First gear of a servo's reduction, on the motor's own shaft. Heights are in mm from the motor's front face.

- Shaft: 2 mm, knurled to 2.02 where the gear sits, ending at height 5.0.
- It drives an aluminium wheel of 54 teeth, module 0.4, pressure angle 20°, profile shift -0.4. The wheel's axis is 13 mm away and its teeth lie from height 3.3 to 4.5, with up to 0.3 of rise in use.
- Room: 6.3 across, between the motor's pilot at 1.5 and a ceiling at 5.4.
- 23.5 mN m at stall; 10,600 rpm unloaded; greased.
- It must stay on by its fit alone.
- Volume: 20,000 a year.

The 13 mm centre distance at module 0.4 makes 65 teeth in all, so this gear has 11. A shift of +0.4 answers the wheel's -0.4. It also exceeds the 0.36 that 11 teeth need to escape undercut.

The load is small: 23.5 mN m / 2.2 mm = 10.7 N. Brass carries it, cuts quickly and runs well against the aluminium wheel in grease. The piece is turned and reamed from bar, then hobbed.

It is 2.3 mm long and sits from 2.7 to 5.0, flush with the shaft's end. The wheel's 1.2 mm face stays covered through its whole end play, and 0.4 mm remains under the ceiling. The 2 mm bore presses onto the knurl, with 0.86 mm of brass left between bore and tooth root. Both mouths of the bore are broken by 0.15 mm to start it straight.

The part in build123d (millimetres):

```python
"""Motor pinion. z = 0 is its lower end, 2.7 above the motor's front face."""

import math
from build123d import *

MESH_1, MESH_2, MESH_3, MESH_4 = (0.4, 11, 54), (0.4, 12, 53), (0.5, 11, 41), (0.7, 12, 34)
SHIFT, PRESSURE_ANGLE = 0.4, 20  # pinions +, wheels -
BACKLASH, FAST_BACKLASH = 0.014, 0.055  # off each gear; more off the first two wheels, which turn fast
KEYED_PRESS = 0.04
EDGE = 0.15
MOTOR_PINION_L = 2.3
MOTOR_SHAFT_D = 2


def polar(r, angle, x=0):
    return (x + r * math.cos(math.radians(angle)), r * math.sin(math.radians(angle)))


def section(points):
    """A half section in radius and height, to revolve; or a side view in x and z."""
    with BuildSketch(Plane.XZ) as side:
        Polygon(*points, align=None)
    return side.sketch


def plain_bore(d, length, edge=EDGE):
    """The inside of a turned section, from top to bottom, with both mouths broken."""
    return [(d / 2 + edge, length), (d / 2, length - edge), (d / 2, edge), (d / 2 + edge, 0)]


class Gear:
    """An involute spur gear with a tooth on +x."""

    def __init__(self, module, teeth, shift, backlash=BACKLASH):
        self.module, self.teeth, self.shift, self.backlash = module, teeth, shift, backlash
        self.pitch = module * teeth / 2
        self.base = self.pitch * math.cos(math.radians(PRESSURE_ANGLE))
        self.tip = self.pitch + module * (1 + shift)
        self.root = self.pitch - module * (1.25 - shift)

    def half(self, r):
        """Half the angle that a tooth spans at radius r."""
        pressure, there = math.radians(PRESSURE_ANGLE), math.acos(min(1, self.base / r))
        thickness = self.module * (math.pi / 2 + 2 * self.shift * math.tan(pressure)) - self.backlash
        return math.degrees(thickness / (2 * self.pitch) + math.tan(pressure) - pressure - math.tan(there) + there)

    def sketch(self):
        foot, top, step = max(self.base, self.root + 0.35 * self.module), self.tip + 0.05 * self.module, 360 / self.teeth
        with BuildSketch() as plan:
            with BuildLine():
                for a in (k * step for k in range(self.teeth)):
                    for side in (-1, 1):
                        ThreePointArc(*[polar(r, a + side * self.half(r)) for r in (foot, (foot + top) / 2, top)])
                    Line(polar(top, a - self.half(top)), polar(top, a + self.half(top)))
                    ThreePointArc(polar(foot, a + self.half(foot)), polar(self.root, a + step / 2), polar(foot, a + step - self.half(foot)))
            make_face()
        return plan.sketch

    def socket(self, stub_d):
        """Corners of the broached hole that grips this pinion's stub."""
        low, high = self.root + 0.55 * self.module, (stub_d - KEYED_PRESS) / 2
        flank = [(r, self.half(r)) for r in (low, high)]
        tooth = [(r, -a) for r, a in flank] + [(high, 0)] + flank[::-1]
        return [polar(r, k * 360 / self.teeth + a) for k in range(self.teeth) for r, a in tooth]


(MOTOR_PINION, FIRST_WHEEL), (FIRST_PINION, SECOND_WHEEL), (SECOND_PINION, THIRD_WHEEL), (THIRD_PINION, OUTPUT_WHEEL) = [
    (Gear(m, pinion, SHIFT), Gear(m, wheel, -SHIFT, backlash))
    for (m, pinion, wheel), backlash in ((MESH_1, FAST_BACKLASH), (MESH_2, FAST_BACKLASH), (MESH_3, BACKLASH), (MESH_4, BACKLASH))]


def pinion_outside(gear, length, stub_d=0, stub_l=0, stub_up=False):
    """A pinion's blank from bottom to top, with its stub at one end."""
    stub = [(stub_d / 2 - EDGE, 0), (stub_d / 2, EDGE), (stub_d / 2, stub_l), (gear.tip, stub_l)] if stub_d else [(gear.tip - EDGE, 0), (gear.tip, EDGE)]
    points = stub + [(gear.tip, length - EDGE), (gear.tip - EDGE, length)]
    return [(r, length - z) for r, z in points[::-1]] if stub_up else points


MOTOR_PINION_BLANK = pinion_outside(MOTOR_PINION, MOTOR_PINION_L)
gear = MOTOR_PINION
blank = MOTOR_PINION_BLANK
bore = MOTOR_SHAFT_D

length = blank[-1][1]
with BuildPart() as part:
    revolve(section(blank + (plain_bore(bore, length) if bore else [(0, length), (0, 0)])), Axis.Z)
    extrude(gear.sketch(), length, mode=Mode.INTERSECT)

result = part.part
```
